Twelve of these make the fan that brakes an exercise bike; 36,000 are needed a year.

- They stand round a steel disc of 384 mm diameter and 2.28 mm thickness. The disc has twelve slots, 2.48 mm wide, running in from its edge to 178.5 mm radius.
- The pedals drive the fan without a freewheel. In riding it turns forward, at about 470 turns a minute in steady riding and up to 1,000 in a sprint; pedalling backward turns it backward.
- The twelve together should absorb at least 120 W at 470 turns a minute.
- A wire guard surrounds the fan. Its inside is at 298 mm radius, and 41 mm from the disc's middle plane on the nearer side. The guard can be pushed inward by hand, so leave at least 8 mm there.
- On the other side the drive belt runs past the blades to the fan's pulley. Its near edge is 37.5 mm from the disc's middle plane.
- The fan must run without shaking.
- Indoor air, with dust and some sweat.

Twelve equal blades bring the fan close to balance, so each is blanked from 2.28 mm mild steel strip with one tool and bent on the brake against a fixed stop. Strip and welds still vary a little, so the fan is balanced after welding.

A slot in the inner edge, 13.5 mm long, meets the disc's slot half way. The two cross like egg-crate dividers, which sets the blade square and centred before it is welded. At 1,000 turns a minute a blade of about 0.14 kg pulls outward with some 340 N.

The blade is 65 mm wide, which leaves 8.5 mm to the guard on the nearer side and 5 mm to the belt on the other, where the pulley's grooves keep the belt in line. It runs straight to 255 mm radius; then the last 34 mm are bent 45° forward, the way the fan turns, to scoop more air than a flat tip. The tips reach 280 mm radius, 18 mm inside the guard. I estimate about 140 W for the set, still to be tested. Corners are rounded to 6 mm.

The part in OpenSCAD (millimetres):

```openscad
// Blade.

$fn = 96;
eps = 0.01;

GA13 = 2.28;
DISC_R = 192;
BLADE_IN = 165;
BLADE_W = 65;
BLADE_KNEE = 255;
BLADE_CORNER = 6;
// the tips are bent forward to scoop more air
BLADE_LIP = 34;
BLADE_CUP = 45;
BLADE_R = 3;
BLADE_LINE = [
    [BLADE_IN - 10, 0],
    [BLADE_KNEE, 0],
    polar([BLADE_KNEE, 0], BLADE_LIP, BLADE_CUP)
];
CAGE_R = 304;

function polar(point, length, angle) = point + length * [cos(angle), sin(angle)];

// A half outline and its mirror image about X.
function both_ways(half) = concat(
    [for (p = half) [p[0], -p[1]]],
    [for (i = [len(half) - 1 : -1 : 0]) half[i]]
);

// Sheet bent up by angle along corners of [x, z] on its underside; radius is the underside's.
module formed(corners, radius, angle, thickness) {
    start = corners[0];
    knee = corners[1];
    tip = corners[2];
    cut = radius * tan(angle / 2);
    centre = knee + [-cut, radius];
    steps = ceil($fn * angle / 360);

    rotate([90, 0, 0])
        linear_extrude(height = 400, center = true)
            polygon(concat(
                [start],
                [for (i = [0 : steps]) polar(centre, radius, -90 + angle * i / steps)],
                [tip, polar(tip, thickness, angle + 90)],
                [for (i = [steps : -1 : 0])
                    polar(centre, radius - thickness, -90 + angle * i / steps)],
                [polar(start, thickness, 90)]
            ));
}

module blade_plan(tip) {
    linear_extrude(height = 400, center = true)
        difference() {
            offset(r = BLADE_CORNER)
                offset(delta = -BLADE_CORNER)
                    polygon(both_ways([
                        [BLADE_IN, 14],
                        [BLADE_IN + 20, BLADE_W / 2],
                        [tip, BLADE_W / 2]
                    ]));
            // slot
            translate([BLADE_IN, 0])
                square([DISC_R - BLADE_IN, GA13 + 0.2], center = true);
        }
}

// Waste outside the rounded corners of the bent tip.
module tip_corners() {
    translate([BLADE_KNEE, 0, 0])
        rotate([0, -BLADE_CUP, 0])
            for (side = [0, 1])
                mirror([0, side, 0])
                    translate([BLADE_LIP - BLADE_CORNER, BLADE_W / 2 - BLADE_CORNER, -1])
                        linear_extrude(height = GA13 + 2)
                            difference() {
                                square(BLADE_CORNER + eps);
                                circle(r = BLADE_CORNER);
                            }
}

module blade() {
    difference() {
        intersection() {
            formed(BLADE_LINE, BLADE_R + GA13, BLADE_CUP, GA13);
            blade_plan(CAGE_R);
        }
        tip_corners();
    }
}

blade();
```
